A robot's frame turns on a fixed base and must be stopped mechanically just past 180° either way. This part stands upright in the base, 338 mm from the turning axis, and is struck sideways by a lug on the frame. It rocks 16° each way on a horizontal 20 mm hardened dowel that can bear 500 kN. Measured up from the dowel, the socket's mouth is at 64 mm, the lug's lower edge at 264 and the frame's underside at 344. The socket is 42 mm wide along the dowel; its sloping sides will be cut to suit the part. The drive can push with 52 kN at the lug. In a worse crash this part should yield before the dowel does, and be replaced. It is hosed down. 400 a year.

I want a part that bends and doesn't snap, so it is S355 plate, 40 mm thick, which leaves 1 mm each side in the socket. The outline is flat, so plasma cuts it; then it is drilled and painted.

The lug's lower edge strikes about 200 mm above the socket's mouth, so 52 kN makes 10.4 kN m there. I make the pin widest at that height, 72 mm: 40 x 72² / 6 gives 34,600 mm³ and 300 MPa, under yield. The full plastic moment is reached near 90 kN, which is where it should bend. Above that the pin tapers to a 16 mm radius, roughly as the moment falls. Below, it narrows to a 24 mm radius round the dowel, so that its flanks can lean on the socket. The tip stands 331 mm above the dowel, 13 under the frame. The 20.5 mm hole lets it rock freely.

The part in build123d (millimetres):

```python
"""Stop pin, laid flat: the dowel's axis is z, and the brief's heights above it run along y."""

import math
from collections import namedtuple
from build123d import *

Seat = namedtuple("Seat", "plane steps below sealed", defaults=[None, ()])  # bore steps (d, depth); below: the hole under the last, 0 if blind, None if it runs out; sealed: the steps that an O-ring enters
Spigot = namedtuple("Spigot", "plane d height shoulder groove", defaults=[None])  # stands on a faced shoulder; groove: (root d, from, to) for an O-ring
Holes = namedtuple("Holes", "plane points kind d depth through spot", defaults=[False, None])  # drill, tap, fine (tap) or ream; spot: (d, depth) of a counterbore


def polar(radius, angle):
    return radius * math.cos(math.radians(angle)), radius * math.sin(math.radians(angle))


def level(z, at=(0, 0), way=1):
    """A level plane through the point (x, y), looking up or down."""
    return Plane((*at, z), x_dir=(1, 0, 0), z_dir=(0, 0, way))


CENTRE = [(0, 0)]
LEAD_IN = 1
SEAL_LEAD = (3, 30)  # length and angle of the lead-in for an O-ring
PITCH = {3: 0.5, 4: 0.7, 5: 0.8, 6: 1, 8: 1.25, 10: 1.5, 12: 1.75, 16: 2, 20: 2.5, 24: 3}
FINE_PITCH = 1.5
STOP_PIN = [(0, 0, 24), (0, 70, 36), (0, 315, 16)]  # it holds the drive's 52 kN; in a crash it bends at 90 kN, with 300 kN on a pivot that bears 500, and is then replaced
STOP_PIN_T, STOP_DOWEL = 40, (20, 90)


def outline(corners):
    """A face through corners (x, y) or (x, y, radius)."""
    points, runs = [Vector(c[0], c[1]) for c in corners], []
    for k, corner in enumerate(corners):
        here, radius = points[k], corner[2] if len(corner) > 2 else 0
        back, on = (points[k - 1] - here).normalized(), (points[(k + 1) % len(points)] - here).normalized()
        half = math.acos(max(-1, min(1, back.dot(on)))) / 2
        leg = radius / math.tan(half)
        runs.append([here + back * leg, here + (back + on).normalized() * (radius / math.sin(half) - radius), here + on * leg] if radius else [here])
    return closed(runs)


def round_circles(circles):
    """A face drawn anticlockwise round circles (x, y, radius). A radius alone is an arc that touches its two neighbours; a negative one is a hollow."""
    circles, normals, runs = list(circles), [], []
    for k, radius in enumerate(circles):
        if not isinstance(radius, tuple):
            a, b = circles[k - 1], circles[(k + 1) % len(circles)]
            apart, to_a, to_b = math.dist(a[:2], b[:2]), abs(a[2] - radius), abs(b[2] - radius)
            turn = math.atan2(b[1] - a[1], b[0] - a[0]) + math.copysign(math.acos((to_a ** 2 + apart ** 2 - to_b ** 2) / (2 * to_a * apart)), radius)
            circles[k] = (a[0] + to_a * math.cos(turn), a[1] + to_a * math.sin(turn), radius)
    for a, b in zip(circles, circles[1:] + circles[:1]):
        normals.append(math.degrees(math.atan2(b[1] - a[1], b[0] - a[0]) - math.acos(round((a[2] - b[2]) / math.dist(a[:2], b[:2]), 12))))
    for k, (x, y, radius) in enumerate(circles):
        turn = (normals[k] - normals[k - 1]) % math.copysign(360, radius)
        runs.append([Vector(x, y) + Vector(polar(radius, normals[k - 1] + turn * share)) for share in (0, 0.5, 1)])
    return closed(runs)


def closed(runs):
    """A face, looking up, from arcs (three points) and sharp corners (one) joined by lines."""
    edges = []
    for run, following in zip(runs, runs[1:] + runs[:1]):
        if len(run) == 3:
            edges.append(Edge.make_three_point_arc(*run))
        if (run[-1] - following[0]).length > 1e-6:
            edges.append(Edge.make_line(run[-1], following[0]))
    face = Face(Wire(edges))
    return face if face.normal_at().Z > 0 else closed([run[::-1] for run in runs[::-1]])


def spun(profile, plane=Plane.XY):
    """A profile of corners (radius, z) revolved about the plane's z."""
    return plane * Solid.revolve(Plane.XZ * outline(profile), 360, Axis.Z)


def seat_profile(seat):
    """The half section of a stepped bore with its lead-in."""
    profile, top = [(0, 1)], 0
    for k, (d, depth) in enumerate(seat.steps):
        length, angle = SEAL_LEAD if k in seat.sealed else (0 if k else LEAD_IN, 45)
        over = 0 if k else 1
        if length:
            profile.append((d / 2 + (length + over) * math.tan(math.radians(angle)), over - top))
        profile += [(d / 2, -top - length), (d / 2, -depth)]
        top = depth
    return profile + [(0, -top)]


def drilling(holes):
    """The drill's diameter, and the depth that it reaches at full size."""
    pitch = FINE_PITCH if holes.kind == "fine" else PITCH.get(holes.d)
    if holes.kind in ("tap", "fine"):
        return holes.d - pitch, holes.depth + 3 * pitch
    return (holes.d - 0.3, holes.depth) if holes.kind == "ream" else (holes.d, holes.depth)


def hole_profile(holes):
    """The half section of a hole; threads are plain, at their major diameter."""
    drill, deep = drilling(holes)
    mouth = [(holes.spot[0] / 2, 2), (holes.spot[0] / 2, -holes.spot[1]), (holes.d / 2, -holes.spot[1])] if holes.spot else [(holes.d / 2, 2)]
    if holes.through:
        return [(0, 2), *mouth, (holes.d / 2, -holes.depth), (0, -holes.depth)]
    run_on = [(drill / 2, -holes.depth), (drill / 2, -deep)] if deep > holes.depth else []
    return [(0, 2), *mouth, (holes.d / 2, -holes.depth), *run_on, (0, -deep - drill / 2 * math.tan(math.radians(31 if holes.kind in ("ream", "drill") else 20)))]


def machine(cuts):
    """Bores the seats, cuts the spigots and drills the holes in the part that is being built."""
    for cut in cuts:
        if isinstance(cut, Seat):
            add(spun(seat_profile(cut), cut.plane), mode=Mode.SUBTRACT)
        elif isinstance(cut, Spigot):
            radius, rim = cut.d / 2, cut.shoulder / 2 + 1
            groove = [(radius, cut.groove[1]), (cut.groove[0] / 2, cut.groove[1]), (cut.groove[0] / 2, cut.groove[2]), (radius, cut.groove[2])] if cut.groove else []
            add(spun([(rim, 0), (radius, 0), *groove, (radius, cut.height - LEAD_IN), (radius - LEAD_IN - 1, cut.height + 1), (rim, cut.height + 1)], cut.plane), mode=Mode.SUBTRACT)
    holes = [cut.plane * Pos(*point) * spun(hole_profile(cut)) for cut in cuts if isinstance(cut, Holes) for point in cut.points]
    if holes:
        add(holes, mode=Mode.SUBTRACT)


STOP_PIN_CUTS = [Holes(level(STOP_PIN_T), CENTRE, "drill", STOP_DOWEL[0] + 0.5, STOP_PIN_T, True)]

with BuildPart() as pin:
    extrude(round_circles(STOP_PIN + STOP_PIN[1:2]), STOP_PIN_T)
    machine(STOP_PIN_CUTS)

result = pin.part
```
